Behind the fork rail of a loader attachment we need a beam that passes the forks' pull to the coupler. Take the rail's front face and top edge as datum.

The rail is 12.7 mm thick and 113 mm high. The coupler lips' front faces stand 114.3 mm back. The beam is welded to both, and to side plates 1,140 mm apart that cover its ends completely. Ribs stand on top of it, just ahead of the lips. Below it, level with the rail's lower edge, stand two uprights and a 324 mm wide bracket, whose plate lies 98 to 104.4 mm back and needs a flat to weld to.

Each fork pulls 14 kN forward 6 mm below the top edge and puts 8.9 kN down 6 mm back. Used instead of the forks, a bale spear hung from the bracket and the rail puts 8.9 kN down 610 mm ahead of the rail's front face. Hooks need the first 30 mm below the top edge free behind the rail. The frame is welded, then powder coated and baked. One per attachment, 3,000 a year.

The forks load this beam well off its centre, so twist decides the section. With the beam's centre 81 mm below the rail's top edge, each fork gives 14 kN × 75 mm + 8.9 kN × 57 mm = 1.56 kN m. The bale spear gives more: 8.9 kN × 674 mm = 6.0 kN m, or 3.0 kN m toward each end.

A closed S355 tube, 101.6 × 63.5 × 4.8 mm, takes 3.0 kN m at 55 MPa. An open channel of the same size and wall would pass 1,400 MPa. The 101.6 mm side fills the space between rail and lips exactly. The 63.5 mm height leaves 49.5 mm of rail free above for the hooks. The corner radius of 9.6 mm leaves the underside flat to 104.7 mm back, just enough for the bracket.

It is sawn square to 1,140 mm from stock. The side plates seal both ends, so a 6 mm hole in the underside, 470 mm from the middle, lets air out in the oven and water out in use.

The part in FreeCAD (millimetres):

```python
"""Upper beam.

The origin is its centre, 63.5 mm behind the rail's front face and 81.25 mm below the rail's top edge; +Y points back, +Z up.
"""

import FreeCAD as App
import Part
from FreeCAD import Vector

POCKET = 1140  # between the side plates, for an SAE J2513 loader carrier
TUBE_W, TUBE_H, TUBE_WALL, TUBE_R = 101.6, 63.5, 4.8, 9.6  # upper beam
VENT_D, VENT_X = 6, 470  # vents and drains the upper beam


def rounded_bar(width, height, radius):
    bar = Part.makeBox(POCKET, width, height, Vector(-POCKET / 2, -width / 2, -height / 2))
    long_edges = [e for e in bar.Edges if e.BoundBox.XLength > POCKET / 2]
    return bar.makeFillet(radius, long_edges)


bore = rounded_bar(TUBE_W - 2 * TUBE_WALL, TUBE_H - 2 * TUBE_WALL, TUBE_R - TUBE_WALL)
vent = Part.makeCylinder(VENT_D / 2, 2 * TUBE_WALL, Vector(VENT_X, 0, -TUBE_H / 2))
beam = rounded_bar(TUBE_W, TUBE_H, TUBE_R).cut(bore).cut(vent)

result = beam
Part.show(result)
```
